Wire wound round a stator tooth must not touch the steel where it turns over the tooth's end, and this part keeps it off and in place. The tooth is 10 mm wide, its slot runs from 33.5 to 51 mm from the motor's axis, the next teeth stand 30° to each side, and the end face has a 3 mm square pocket at 54.5 mm radius; the rotor turns in a 63 mm bore. On each flank of the tooth a PET slot liner, 0.25 mm thick, stands 2.4 mm out past the end face, its near side 5.05 mm from the tooth's middle. The part takes 64 turns of 1 mm wire, which build up 3.2 mm at the inner end and 7.6 mm at the outer, works near 100 °C, and at the rear supports a flat ring carrier 11.5 mm above the steel, which has openings 4.4 mm wide at 51 to 52.5 mm radius; with 12 teeth and two ends, 120,000 are needed a year.

At 120,000 a year a moulding is the obvious way, and glass-filled PBT insulates and stays stiff near 100 °C.

A saddle 3.4 mm high with 1 mm rounded edges leads the wire over the tooth. It is 9.8 mm wide, just inside the tooth, so that the liners pass beside it and keep the wire off the steel's edges. Two cheeks hold the turns: the inner one is 7 mm high for a winding that reaches 6.6 mm, the outer one 11.5 mm for one that reaches 11.0 mm. They are 14 and 24 mm wide, which leaves about 3.2 mm to the next tooth's cheeks at both radii.

A 2.8 mm square peg, 3 mm long, enters the steel's pocket. It places the cap but does not keep it straight: with 0.2 mm of play and rounded corners it can turn nearly 8° in the pocket, which is 2.9 mm at the inner cheek. The liners stop that while the wire pulls: they stand 0.15 mm from the saddle on each side, and the turns hold them there. Before there are turns the liners can give way, so the winding fixture must hold the inner cheek straight until the first layer is on.

The outer cheek's top is the carrier's seat, and a small tab on it enters the carrier's opening. The cheeks have 1° of draft.

The part in FreeCAD (millimetres):

```python
"""Insulator. The cap on one end of a tooth that lies on +x: a saddle for the wire between two cheeks."""

from math import radians, tan

import FreeCAD as App
import Part
from FreeCAD import Vector

MOULD_PLAY = 0.2
MOULD_DRAFT = 1
TOOTH_W = 10
SHOE_R = 33.5
YOKE_R = 51
PEG_R, PEG_W, PEG_L, PEG_CORNER_R = 54.5, 3, 3, 0.3
SADDLE_H, SADDLE_R, TAIL_R = 3.4, 1, 56.5
INNER_CHEEK, OUTER_CHEEK, TAB = (1.3, 14, 7), (1.5, 24, 11.5), (4, 1.4)  # thick, wide, high


def lean(height, angle):
    return height * tan(radians(angle))


saddle_x = SHOE_R - INNER_CHEEK[0] / 2
saddle_w = TOOTH_W - MOULD_PLAY
saddle = Part.makeBox(TAIL_R - saddle_x, saddle_w, SADDLE_H, Vector(saddle_x, -saddle_w / 2, 0))
top_sides = [
    e for e in saddle.Edges
    if e.CenterOfMass.z > SADDLE_H - 0.01 and abs(e.CenterOfMass.y) > saddle_w / 2 - 0.01
]
saddle = saddle.makeFillet(SADDLE_R, top_sides)

cheeks = []
for r, (thick, wide, high) in ((SHOE_R - INNER_CHEEK[0], INNER_CHEEK), (YOKE_R, OUTER_CHEEK)):
    inset = lean(high, MOULD_DRAFT)
    # a wedge narrows along +y, so it is stood up onto +z
    cheek = Part.makeWedge(
        r, 0, -wide / 2, -wide / 2 + inset, r + inset,
        r + thick, high, wide / 2, wide / 2 - inset, r + thick - inset,
    )
    cheek.rotate(Vector(0, 0, 0), Vector(1, 0, 0), 90)
    cheeks.append(cheek)

tab_inset = lean(OUTER_CHEEK[2], MOULD_DRAFT)
tab = Part.makeBox(
    OUTER_CHEEK[0] - 2 * tab_inset, TAB[0], TAB[1],
    Vector(YOKE_R + tab_inset, -TAB[0] / 2, OUTER_CHEEK[2]),
)

peg_w = PEG_W - MOULD_PLAY
peg = Part.makeBox(peg_w, peg_w, PEG_L, Vector(PEG_R - peg_w / 2, -peg_w / 2, -PEG_L))
corners = [e for e in peg.Edges if abs(e.CenterOfMass.z + PEG_L / 2) < 0.01]
peg = peg.makeFillet(2 * PEG_CORNER_R, corners)
peg = peg.makeChamfer(0.3, [e for e in peg.Edges if e.CenterOfMass.z < -PEG_L + 0.01])

cap = saddle.multiFuse(cheeks + [tab, peg]).removeSplitter()

result = cap
Part.show(result)
```
